Costume armour for a robot's chest: the left of two hollow cups on a white chest plate. Datum is the robot's middle plane (x to its left) and its shoulder plane (y forward), at the cup's height, z = 0.

The plate's outside is a smooth curve, about 111 to the side and 118 forward at that height; you'll get the surface as a file. Three bright metal strips, already curved, lie on a dome of 52 radius centred at x = 69, y = 101, z = 0. One dome stud with a 3 mm shank goes in at the side of that dome, 93° round from straight ahead and 27° below level. A 3 mm wire follows the cup's foot.

From the dome the cup should run out like a teardrop to a small round end under the arm. The sleeve there comes as close as x = 118. It has to bear a visitor's hand. We build 30 robots a year.

The strips fix the dome: 52 radius about the given centre. For the tail I add a second ball, 21 in radius, at x = 94, y = 25, z = -13, and join the two with a straight taper. The small end then reaches x = 115. It stands some 6 proud of the plate and stays clear of the sleeve.

The wall is 2.5 throughout and the back is open. I trim the foot to the plate's own surface, so the whole edge beds on it and gives a continuous land for glue, with a clean corner for the wire to lie in.

That foot curves in every direction and the tail wraps round the side of the chest. One left cup per robot makes 30 a year, too few for a mould, so it is printed in resin. A 3.1 hole takes the stud.

The part in CadQuery (millimetres):

```python
"""Left cup. Here y points back from the shoulder plane, and z counts from the floor: the brief's z = 0 lies at 1301."""

import math
import cadquery as cq

FRONT = (180, 360)
ARMOUR = 1.4
SEAT = 0.1
FORM_DRAFT, WALL_PLAY = 3, 0.35  # vacuum-formed armour: the draft of its flanks, and room for a wall that comes out thick
TORSO = [(1135, 108, 88, 77, 2.3), (1180, 106, 97, 74, 2.4), (1235, 107, 110, 77, 2.6), (1285, 108, 117, 82, 2.7), (1325, 113, 112, 84, 2.7),
         (1360, 120, 99, 83, 2.6), (1395, 127, 82, 78, 2.5), (1425, 126, 69, 68, 2.4), (1445, 114, 63, 56, 2.3), (1457, 88, 60, 46, 2.2),
         (1466, 58, 59, 39, 2.1), (1478, 45, 58, 35, 2.1), (1504, 42, 57, 33, 2.1), (1540, 43, 56, 33, 2.1)]
STUD_HOLE = 3.1
STUD_HOLE_DEPTH = 10
CUP_AT, CUP_R, TAIL_AT, TAIL_R, CUP_WALL = (69, -101, 1301), 52, (94, -25, 1288), 21, 2.5  # a cup is a teardrop: a dome, run out to a small round end at the side
CUP_STUD = (93, -27)


def last_below(values, value):
    """Index of the last of the rising values that is not above value."""
    return sum(v <= value for v in values) - 1


def sizes_at(rows, z):
    """Left edge, right edge, front, back and fullness at z, on curves that pass through the rows and never overshoot them."""
    table = [(r[0], -r[1], *r[1:]) for r in rows]

    def rates(k):
        a, b = table[min(max(k, 0), len(table) - 2):][:2]
        return [(v - u) / (b[0] - a[0]) for u, v in zip(a[1:], b[1:])]

    def slopes(k):
        return [2 * p * q / (p + q) if p * q > 0 else 0 for p, q in zip(rates(k - 1), rates(k))]

    k = min(max(last_below([r[0] for r in table], z), 0), len(table) - 2)
    h = table[k + 1][0] - table[k][0]
    t = min(max((z - table[k][0]) / h, 0), 1)
    beyond = z - table[k][0] - t * h
    return [(1 + 2 * t) * (1 - t) ** 2 * a + t * (1 - t) ** 2 * h * p + t * t * (3 - 2 * t) * b + t * t * (t - 1) * h * q + beyond * rate
            for a, b, p, q, rate in zip(table[k][1:], table[k + 1][1:], slopes(k), slopes(k + 1), rates(k))]


def lifted(rows, z, lift):
    """The same sizes for a surface that stands off the skin by lift."""
    *sizes, n = sizes_at(rows, z)
    steep = [min(math.hypot(1, (b - a) / 10), 3) for a, b in zip(sizes_at(rows, z - 5), sizes_at(rows, z + 5))]
    return [size + way * lift * s for size, way, s in zip(sizes, (-1, 1, 1, 1), steep)] + [n]


def rim_point(sizes, angle):
    left, right, front, back, n = sizes
    c, s = math.cos(math.radians(angle)), math.sin(math.radians(angle))
    r = (abs(c) ** n + abs(s) ** n) ** (-1 / n)
    return (left + right) / 2 + (right - left) / 2 * r * c, (back if s > 0 else front) * r * s


def curve(points):
    return cq.Edge.makeSpline(points, parameters=list(range(len(points))))


def levels(rows, low, high, step):
    """Heights at even steps along the outline."""
    fine = [low + (high - low) * k / 300 for k in range(301)]
    marks = [(z, *sizes_at(rows, z)[:4]) for z in fine]
    run = [0]
    for a, b in zip(marks, marks[1:]):
        run.append(run[-1] + math.dist(a, b))
    count = max(round(run[-1] / step), 8)
    heights = [low]
    for k in range(1, count):
        s = run[-1] * k / count
        i = last_below(run, s)
        heights.append(fine[i] + (fine[i + 1] - fine[i]) * (s - run[i]) / (run[i + 1] - run[i]))
    return [*heights, high]


def drafted(rows, low, high, lift, span=FRONT):
    """A solid that flows through the rows, the front or the back half as it leaves a vacuum former: its flanks have draft."""
    def section(z):
        sizes, half = lifted(rows, z, lift), []
        for k in range(19):
            x, y = rim_point(sizes, (span[0] + span[1] + (span[1] - span[0]) * k / 18) / 2)
            x = round(abs(x), 6)
            if half:
                u, v, _ = half[-1]
                x = max(x, u + abs(y - v) * math.tan(math.radians(FORM_DRAFT)))
            half.append((x, y, z))
        points = [cq.Vector(*point) for point in sorted(both(half))]
        return cq.Wire.assembleEdges([curve(points), cq.Edge.makeLine(points[-1], points[0])])

    return cq.Workplane(obj=cq.Solid.makeLoft([section(z) for z in levels(rows, low, high, 8)]))


def layer(n):
    """Height over the suit of the outer face of the nth layer of armour."""
    return n * (ARMOUR + SEAT)


def both(points):
    """Points with their mirror images across x = 0."""
    return [*points, *((-p[0], *p[1:]) for p in reversed(points) if p[0])]


CUP_RUN = cq.Vector(*TAIL_AT) - cq.Vector(*CUP_AT)
CUP_TAPER = math.asin((CUP_R - TAIL_R) / CUP_RUN.Length)


def harness_bed():
    return drafted(TORSO, 1195, 1375, layer(1) + WALL_PLAY / 2)


def cup_body(grow):
    length = CUP_RUN.Length
    dome, tail = CUP_R + grow, TAIL_R + grow

    def on_arc(height, r, angle):
        return r * math.cos(angle), height + r * math.sin(angle)

    across = cq.Vector(0, 0, 1).cross(CUP_RUN)
    return (
        cq.Workplane(cq.Plane(origin=CUP_AT, xDir=across, normal=across.cross(CUP_RUN)))
        .moveTo(0, -dome)
        .threePointArc(on_arc(0, dome, (CUP_TAPER - math.pi / 2) / 2), on_arc(0, dome, CUP_TAPER))
        .lineTo(*on_arc(length, tail, CUP_TAPER))
        .threePointArc(on_arc(length, tail, (CUP_TAPER + math.pi / 2) / 2), (0, length + tail))
        .close()
        .revolve(360, (0, 0), (0, 1))
    )


def heading(bearing, rise):
    """From straight ahead, outward by bearing and up by rise."""
    b, r = math.radians(bearing), math.radians(rise)
    return cq.Vector(math.cos(r) * math.sin(b), -math.cos(r) * math.cos(b), math.sin(r))


def stud_hole():
    way = heading(*CUP_STUD)
    return (
        cq.Workplane(cq.Plane(origin=cq.Vector(*CUP_AT) + way * (CUP_R + 0.05), normal=way))
        .workplane(offset=1)
        .circle(STUD_HOLE / 2)
        .extrude(-(STUD_HOLE_DEPTH + 1))
    )


def make_left_cup():
    return cup_body(0).cut(cup_body(-CUP_WALL)).cut(harness_bed()).cut(stud_hole())


result = make_left_cup()
```
